Inside a robot's balancer, a long compression spring tends to bow sideways and rub on the larger spring round it. Design the core that keeps it straight; 200 a year.

The spring has a 110 mm bore, 130 mm mean diameter and is 830 mm long when free. The gap to the outer spring is 4 mm all round.

The core stands on the front face of a steel piston, the datum, and travels with it. That end of the piston is 107 mm across and 38 mm thick, and may be machined and reached from behind. A recess in the middle of its back, 80 mm across and 16 mm deep, holds the rod's nut. A chromed 50 mm rod runs through the middle and moves with the piston. A fixed guide of 107 mm comes towards the core, to 459 mm from the datum in work and 453 mm in an overrun.

The spring slides along the core at every stroke. No one greases it.

The spring's free length is 6.4 times its mean diameter, so it will bow when compressed. A 107 mm core leaves 1.5 mm all round. The spring then touches the core before it has used half of its 4 mm gap to the outer one.

I choose acetal, because it slides on steel without grease and doesn't wear the spring. It is turned from tube, so little is cut from the middle. The 51 mm bore clears the rod by 0.5 mm.

At 450 mm it supports nearly the whole spring at its shortest and still stays 3 mm from the fixed guide in an overrun. The front end tapers by 4 mm in radius over 15 mm, so the coils ride on without catching.

Three M6 threads, 24 mm deep on a 92 mm circle, take screws from behind the piston, whose 10 mm heads bear just outside the nut's recess. The long engagement suits the soft material.

The model, in build123d:

```python
"""Spring mandrel."""

from collections import namedtuple
from math import asin, atan2, cos, degrees, hypot, radians, sin
from build123d import *

STOCK = 4  # on the machined faces of castings
LEAD_IN = 0.8
EDGE_BREAK = 0.4  # on the cut edges that a hand meets
FLANK_MILL = 20  # the end mill that cuts upright seats with its side
DRILL_POINT = 0.3  # its length, in diameters
PITCH = {3: 0.5, 4: 0.7, 5: 0.8, 6: 1, 8: 1.25, 10: 1.5, 12: 1.75, 16: 2, 20: 2.5}
CLEAR = {3: 3.4, 4: 4.5, 5: 5.5, 6: 6.6, 8: 9, 10: 11, 12: 13.5, 16: 17.5, 20: 22}
Facing = namedtuple("Facing", "plane d open height", defaults=(0, STOCK + 1))  # round face; open: the hole in it
Flat = namedtuple("Flat", "plane length width height", defaults=(STOCK + 1,))
Flank = namedtuple("Flank", "plane length start end")  # side-milled seat; the cutter points along its plane's y, from start to end
Seat = namedtuple("Seat", "plane d depth open mouth", defaults=(0, (LEAD_IN, LEAD_IN)))  # bore; mouth: width and depth of its lead-in
Recess = namedtuple("Recess", "plane d width")  # groove in a bore, under its plane
Rim = namedtuple("Rim", "plane d side arc", defaults=(1, (0, 360)))  # the broken edge of a boss (side 1) or an opening (-1); arc: from and to which angle
Spots = namedtuple("Spots", "plane points d height")  # spot faces and counterbores, by their floor
Holes = namedtuple("Holes", "plane points d depth reamed pointed", defaults=(False, False))  # pointed: it ends in the drill's cone
Threads = namedtuple("Threads", "plane points d depth drilled fine", defaults=(0, 0))  # fine: the pitch, if not coarse


def near(y, x=0, z=0):
    return Plane((x, y, z), (1, 0, 0), (0, -1, 0))


def up(z, x=0, y=0):
    return Plane((x, y, z), (1, 0, 0), (0, 0, 1))


def down(z, x=0, y=0):
    return Plane((x, y, z), (1, 0, 0), (0, 0, -1))


def spun(plane, angle):
    return Plane(plane.location * Rot(0, 0, angle))


def polar(r, angle, about=(0, 0)):
    return about[0] + r * cos(radians(angle)), about[1] + r * sin(radians(angle))


def ring(d, count, start=0):
    return [polar(d / 2, start + 360 * k / count) for k in range(count)]


def pair(span):
    return [(-span / 2, 0), (span / 2, 0)]


PISTON_THICK = 20
SPRING_STEP, SPRING_GUIDE = (156, 8), (107, 10)  # they centre the outer spring and the inner
PISTON_LENGTH = PISTON_THICK + SPRING_STEP[1] + SPRING_GUIDE[1]
MANDREL_BORE, MANDREL_LENGTH, MANDREL_NOSE = 51, 450, (4, 15)  # it keeps the inner spring straight within 2 mm, half its gap to the outer


def belt(circles, inset=0):
    """The outline that runs anticlockwise round circles (x, y, r); a negative r is a hollow."""
    circles = [(x, y, r - inset) for x, y, r in circles]
    if len(circles) == 1:
        x, y, r = circles[0]
        return Wire([Edge.make_circle(r, up(0, x, y))])
    spans = list(zip(circles, circles[1:] + circles[:1]))
    normals = [degrees(atan2(b[1] - a[1], b[0] - a[0]) + asin((a[2] - b[2]) / hypot(b[0] - a[0], b[1] - a[1]))) - 90 for a, b in spans]
    edges = []
    for k, (a, b) in enumerate(spans):
        first, last = normals[k - 1], normals[k]
        wrap = (last - first) % 360 if a[2] > 0 else -((first - last) % 360)
        edges.append(Edge.make_three_point_arc(*(polar(a[2], first + wrap * share, a) for share in (0, 0.5, 1))))
        edges.append(Edge.make_line(polar(a[2], last, a), polar(b[2], last, b)))
    return Wire(edges)


def prism(circles, start, end, plane=near):
    return Solid.extrude(Face(plane(start) * belt(circles)), plane(end).origin - plane(start).origin)


def rod(plane, d, start, end):
    """A cylinder along a plane's normal."""
    return Solid.make_cylinder(d / 2, end - start, plane.offset(start))


def turned(profile, plane=Plane.XY):
    """A profile of (radius, height) revolved about a plane's normal."""
    return plane * Solid.revolve(Face(Wire.make_polygon([(r, 0, z) for r, z in profile])), 360, Axis.Z)


def stepped(start, *steps, bore=False):
    """The (radius, height) line through steps of (diameter, up to), with a lead-in on each free corner."""
    line, way = [], -1 if bore else 1
    for k, (d, end) in enumerate(steps):
        r = d / 2
        free = [d > 0 and not (0 <= j < len(steps) and way * (d - steps[j][0]) < 2 * LEAD_IN + 0.2) for j in (k - 1, k + 1)]
        line += [(r - way * LEAD_IN, start), (r, start + LEAD_IN)] if free[0] else [(r, start)]
        line += [(r, end - LEAD_IN), (r - way * LEAD_IN, end)] if free[1] else [(r, end)]
        start = end
    return line


Round = namedtuple("Round", "outside inside", defaults=(None,))  # a turned piece's two lines, z rising; (r, z, R) ends an arc


def spin(shape):
    """Revolves a turned piece's section about z."""
    inside = shape.inside or [(0, shape.outside[0][1]), (0, shape.outside[-1][1])]
    corners = [*shape.outside, *reversed(inside), shape.outside[0]]
    with BuildSketch(Plane.XZ) as section:
        with BuildLine():
            for a, b in zip(corners, corners[1:]):
                if len(b) == 3:
                    RadiusArc(a[:2], b[:2], -b[2])
                else:
                    Line(a[:2], b)
        make_face()
    revolve(section.sketch, Axis.Z)


def places(cut, lift=0):
    """Where each hole of a feature lies."""
    return [cut.plane.location * Pos(x, y, lift) for x, y in cut.points]


def pitch_of(cut):
    return cut.fine or PITCH[cut.d]


def drilled_depth(cut):
    return cut.drilled or cut.depth + 3 * pitch_of(cut)


def rim_path(cut):
    """The radius on which the chamfer mill's point runs, two edge breaks deep."""
    return cut.d / 2 + cut.side * EDGE_BREAK


def machine(cuts):
    """Takes machined features off the part that is being built: faces and seats one by one, then all small holes."""
    drilled = []
    for cut in cuts:
        plane = cut.plane
        if isinstance(cut, Facing):
            add(rod(plane, cut.d, 0, cut.height), mode=Mode.SUBTRACT)
        elif isinstance(cut, Flat):
            add(plane * Solid.make_box(cut.length, cut.width, cut.height, up(0, -cut.length / 2, -cut.width / 2)), mode=Mode.SUBTRACT)
        elif isinstance(cut, Flank):
            r = FLANK_MILL / 2
            add(plane * prism([(x, r, r) for x, _ in pair(cut.length)], cut.start, cut.end), mode=Mode.SUBTRACT)
        elif isinstance(cut, Seat):
            r, (wide, deep) = cut.d / 2, cut.mouth
            add(turned([(0, -cut.depth), (r, -cut.depth), (r, -deep), (r + wide, 0), (0, 0)], plane), mode=Mode.SUBTRACT)
        elif isinstance(cut, Recess):
            add(rod(plane, cut.d, -cut.width, 0), mode=Mode.SUBTRACT)
        elif isinstance(cut, Rim):
            (start, end), r, deep = cut.arc, rim_path(cut), 2 * EDGE_BREAK
            vee = Face(Wire.make_polygon([(r, 0, -deep), (r + 2 * deep, 0, deep), (r - 2 * deep, 0, deep)]))
            add(spun(plane, start) * Solid.revolve(vee, end - start, Axis.Z), mode=Mode.SUBTRACT)
        elif isinstance(cut, Spots):
            add([rod(Plane(at), cut.d, 0, cut.height) for at in places(cut)], mode=Mode.SUBTRACT)
        elif isinstance(cut, Holes):
            r, deep = cut.d / 2, cut.depth + DRILL_POINT * cut.d * cut.pointed
            drilled += [turned([(0, -deep), (r, -cut.depth), (r, 1), (0, 1)], Plane(at)) for at in places(cut)]
        else:
            r, core, deep = cut.d / 2, (cut.d - pitch_of(cut)) / 2, drilled_depth(cut)
            tip = [(0, -deep), (core, -deep), (core, -cut.depth)] if deep > cut.depth else [(0, -deep)]
            drilled += [turned([*tip, (r, -cut.depth), (r, 1), (0, 1)], Plane(at)) for at in places(cut)]
    if drilled:
        add(drilled, mode=Mode.SUBTRACT)


MANDREL = Round(
    [*stepped(0, (SPRING_GUIDE[0], MANDREL_LENGTH))[:2], (SPRING_GUIDE[0] / 2, MANDREL_LENGTH - MANDREL_NOSE[1]), (SPRING_GUIDE[0] / 2 - MANDREL_NOSE[0], MANDREL_LENGTH)],
    [(MANDREL_BORE / 2, z) for z in (0, MANDREL_LENGTH)])
PISTON_HOLES = Holes(down(0), ring(92, 3), CLEAR[6], PISTON_LENGTH)
MANDREL_THREADS = Threads(down(0), PISTON_HOLES.points, 6, 24)
shape = MANDREL
cuts = [MANDREL_THREADS]

with BuildPart() as piece:
    spin(shape)
    machine(cuts)

result = piece.part
```
